The dust bin of a robot vacuum has a push-in door on top, through which it is tipped out and rinsed. One seal must close it and also hold it in. Heights are from the foot of the bin's collar.

- Collar: 72 × 54.5 inside, corner radius 6, 6 high, narrowing downward by 0.6° a side
- Door: a spigot with a groove 69.4 × 51.9 at its bottom, corner radius 4.7, from 1 to 6 high; the ledge under the groove stands 0.4 proud
- Suction in the bin up to 4,000 Pa
- A user pushes the door in and pulls it out with two fingers, many times a year
- Dust, hair and tap water; the seal comes off for cleaning and goes back without glue
- 60,000 a year

Between groove and collar there is 1.3 mm. A solid ring filling that gap would make the door stiff to push in, so only a thin lip touches the collar.

The body is a band 0.7 thick and 4.8 high. It is made 0.15 small on each side, so it stays stretched in its groove. From its foot the lip flares outward and upward, and its tip is made to stand 0.2 beyond the collar's 72 × 54.5. The stretch in the groove carries it further out and the collar narrows toward it, so in place it overlaps the wall by 0.35 to 0.4, and the lip must bend by that much. Going in, the slope leads and the lip folds easily. Coming out, it has to turn back, which gives the door its hold; both forces are to be tested.

The lip opens toward the outside air, so suction in the bin presses it against the collar. It also draws the door down with 4,000 Pa × 72 × 54.5 mm = 16 N.

Silicone stays supple when wetted and folded often. It is pressed in a mould parted at the lip's top, and stretches off the core.

The model, in FreeCAD:

```python
"""Door seal. Stretched into the groove of the door's spigot. The lip at its foot leads in, bends in the collar, and is pressed on by the suction"""

import math
import FreeCAD as App
import Part
from FreeCAD import Vector

BIN_Z = (13, 67)
DOOR = (88, 160, -22.5, 32, 6)  # over the dust chamber
DOOR_Z, DOOR_GAP = 62, 1.3  # the foot of its collar, and the room for its seal
DOOR_SEAL_TOP = BIN_Z[1] + 0.8
DOOR_SEAL_FOOT, DOOR_LIP_Z = DOOR_Z + 1, DOOR_Z + 2.5  # the seal's foot, and the top of its lip


def outline(inset, z):
    """The door's rounded rectangle at height z, offset inward by inset."""
    x0, x1, y0, y1, r = DOOR
    centres = [(x1 - r, y1 - r), (x0 + r, y1 - r), (x0 + r, y0 + r), (x1 - r, y0 + r)]
    arcs = [
        Part.makeCircle(r - inset, Vector(x, y, z), Vector(0, 0, 1), 90 * k, 90 * (k + 1))
        for k, (x, y) in enumerate(centres)
    ]
    edges = []
    for arc, following in zip(arcs, arcs[1:] + arcs[:1]):
        edges += [arc, Part.makeLine(arc.Vertexes[-1].Point, following.Vertexes[0].Point)]
    return Part.Wire(edges)


def lean(height, draft):
    return abs(height) * math.tan(math.radians(draft))


def pad(z0, z1, draft, inset):
    """An outline extruded from z0 to z1; it narrows toward z1 by the draft."""
    if not draft:
        return Part.Face(outline(inset, z0)).extrude(Vector(0, 0, z1 - z0))
    return Part.makeLoft([outline(inset, z0), outline(inset + lean(z1 - z0, draft), z1)], True, True)


top, knee, foot = DOOR_SEAL_TOP, DOOR_LIP_Z - 0.3, DOOR_SEAL_FOOT
seal = pad(DOOR_LIP_Z, knee, 0, -0.2).fuse(pad(knee, foot, 38, -0.2))
seal = seal.cut(pad(DOOR_LIP_Z, foot, 48, 0.2))
seal = seal.fuse(pad(top, foot, 0, DOOR_GAP - 0.55)).removeSplitter()
seal = seal.cut(pad(top, foot, 0, DOOR_GAP + 0.15))

result = seal.removeSplitter()
Part.show(result)
```
